Each place of a six-place centrifuge holds its tube in a removable liner, steamed at 121 °C; that makes 120,000 liners a year. It must take 17 mm conical tubes, 120 long, and 16 x 100 mm round ones, so its bore has to stay between 17.2 and 17.5 mm. Depths are from the rotor's flat seat, a ring from 22.5 to 25.3 mm across. The hole below narrows to 21.7 mm at 3.5 mm, and two saddles support the liner from outside, 20.8 mm across at 60 mm and 20.2 at 91 mm. Round tubes end at 91.5 mm, on a rubber cushion, and conical ones at 103.5; fixed walls allow nothing below 110 mm. The axis leans 35° from the shaft, so at 4000 rpm liner and full tube pull 232 N along it and 331 N across.

Steam rules out most cheap plastics, but not the polypropylene that lab tubes are made of. The bore decides the mould. An ordinary 0.5° of draft over 95 mm would change it by 1.7 mm, and only 0.3 is allowed. So it runs from 17.5 mm to 17.2, a draft of 0.09°, over a core polished lengthwise, and the collar gives the stripper its grip. Outside there is room for 0.5°: 21.5 mm at the top, 19.8 at the round bottom, which matches the saddles with a little play. The wall falls from 2.0 to 1.3 mm. The 25 mm collar, 3.5 mm high, hangs on the seat: 232 N over about 94 mm² is 2.5 MPa. Just under it the wall carries 232 / 123 = 1.9 MPa of pull. Most of the side force goes to the saddles. A rounded 19 mm mouth leads the tube in.

The model, in FreeCAD:

```python
"""Sleeve."""

from math import radians, sqrt, tan

import FreeCAD as App
import Part
from FreeCAD import Vector

COLLAR_D, COLLAR_H, SLEEVE_D = 25, 3.5, 21.5
SLEEVE_L, SLEEVE_DRAFT = 106, 0.5  # capped 15 ml tubes, 120 long, clear each other and the lid
SLEEVE_MOUTH = 19  # the collar's lead-in
SLEEVE_BORE, TIP_BORE = 17.5, 17.2  # under the collar and at the round bottom: the standard hole for both 15 ml and 16 x 100 tubes
SLEEVE_TAPER = tan(radians(SLEEVE_DRAFT))
TIP_Z = SLEEVE_D / 2 - SLEEVE_L
TIP_R = SLEEVE_D / 2 + TIP_Z * SLEEVE_TAPER
CUSHION_R = TIP_BORE / 2


def tip_arc(radius):
    """Quarter circle about the tip's centre, from the side to the bottom."""
    d = radius / sqrt(2)
    return Part.Arc(
        Vector(radius, 0, TIP_Z),
        Vector(d, 0, TIP_Z - d),
        Vector(0, 0, TIP_Z - radius),
    ).toShape()


walls = Part.makePolygon([
    Vector(TIP_R, 0, TIP_Z),
    Vector(SLEEVE_D / 2, 0, 0),
    Vector(COLLAR_D / 2, 0, 0),
    Vector(COLLAR_D / 2, 0, COLLAR_H),
    Vector(SLEEVE_MOUTH / 2, 0, COLLAR_H),
    Vector(SLEEVE_BORE / 2, 0, 0),
    Vector(CUSHION_R, 0, TIP_Z),
])
bottom = Part.makeLine(Vector(0, 0, TIP_Z - CUSHION_R), Vector(0, 0, TIP_Z - TIP_R))
profile = Part.Face(Part.Wire(walls.Edges + [tip_arc(CUSHION_R), bottom, tip_arc(TIP_R)]))
sleeve = profile.revolve(Vector(0, 0, 0), Vector(0, 0, 1), 360)

rims = [e for e in sleeve.Edges if e.CenterOfMass.z > COLLAR_H - 0.01]
sleeve = sleeve.makeFillet(1.3, rims)  # a round bead, and the tube's lead-in

result = sleeve
Part.show(result)
```
